Each drive wheel of a robot vacuum turns on a short axle, and its arm swings on a pivot; one pin is wanted for both places, four to a robot and 800,000 a year. Measured from the underside of its head, the axle passes a plastic wheel with a 5.2 mm bore and enters the arm at 15.5 mm, while the pivot passes two bronze bushes of 5.04 mm bore, ending at 20.15 mm, and enters its mount at 20.35 mm. Both seats are glass-filled nylon, moulded to suit the pin, with 10.8 mm of depth in the mount and 15.8 in the arm; the pin must stay put there without turning, although it goes in through the finished bushes. The head has room 8.5 across and 2 high, the worst load is 190 N on the pivot, 10.2 mm out from the mount, and the surroundings are indoor dust and damp floors.

At 800,000 a year a headed pin is the natural form, struck from cold-heading steel and zinc plated against damp. Its shank is 5 mm, which runs in both the bushes and the wheel, and 30 mm long under an 8 × 1.2 mm head.

The grip is the difficulty. A knurl raised on a 5 mm shank would scrape the bushes on its way in. The last 9.5 mm are therefore stepped down to 4.7, so that the knurl's crests stay within the bush bore and bite only in the nylon.

The step ends 20.5 mm from the head, right at the mount's face. In the arm, the full shank is gripped as well, from 15.5 mm on.

The thin section carries the pivot's bending: 190 × 10.2 / (π × 4.7³ / 32) = 190 MPa. I expect about 300 MPa from the cold-worked steel. A hard drop could use that up.

CAD program (build123d, mm):

```python
"""Wheel pin. Axle and pivot alike; its tip is stepped down for a knurl, which is not drawn."""

import math
from build123d import *

KNURL_STEP = 0.3  # a knurled tip is so much thinner than its shank, so that its crests pass through the bushes
WHEEL_PIN = (5, 30, 8, 1.2)
PIN_TIP_L = 9.5


def closed(runs):
    """A face from points and three-point arcs, joined by straight lines."""
    edges = []
    for run, following in zip(runs, runs[1:] + runs[:1]):
        if len(run) == 3:
            edges.append(Edge.make_three_point_arc(*run))
        if math.dist(run[-1], following[0]) > 1e-6:
            edges.append(Edge.make_line(run[-1], following[0]))
    face = Face(Wire(edges))
    return face if face.normal_at().Z > 0 else -face


def outline(*corners):
    """A face through the corners (x, y); (x, y, r) is rounded."""
    runs = []
    for before, corner, after in zip(corners[-1:] + corners[:-1], corners, corners[1:] + corners[:1]):
        at, r = Vector(corner[:2]), corner[2] if len(corner) > 2 else 0
        a, b = (Vector(before[:2]) - at).normalized(), (Vector(after[:2]) - at).normalized()
        half = math.radians(a.get_angle(b)) / 2
        points = [at + a * (r / math.tan(half)), at + (a + b).normalized() * (r / math.sin(half) - r), at + b * (r / math.tan(half))] if r else [at]
        runs.append([(p.X, p.Y) for p in points])
    return closed(runs)


class Turned(BasePartObject):
    """A section of corners (r, z) revolved about z."""

    def __init__(self, *corners, mode=Mode.ADD):
        super().__init__(Solid.revolve(Plane.XZ * outline(*corners), 360, Axis.Z), mode=mode)


def pin_shank(d, length, tip_l=0):
    """A pin's corners (r, z) from under its head to its end; the last tip_l of it are stepped down."""
    tip = (d - KNURL_STEP) / 2 if tip_l else d / 2
    step = [(d / 2, tip_l + KNURL_STEP - length), (tip, tip_l - length)] if tip_l else []
    return [(d / 2, 0), *step, (tip, 0.5 - length), (tip - 0.4, -length), (0, -length)]


def headed_pin(d, length, head_d, head_h, tip_l=0):
    with BuildPart() as pin:
        Turned((0, head_h), (head_d / 2, head_h, 0.4), (head_d / 2, 0), *pin_shank(d, length, tip_l))
    return pin.part


result = headed_pin(*WHEEL_PIN, PIN_TIP_L)
```
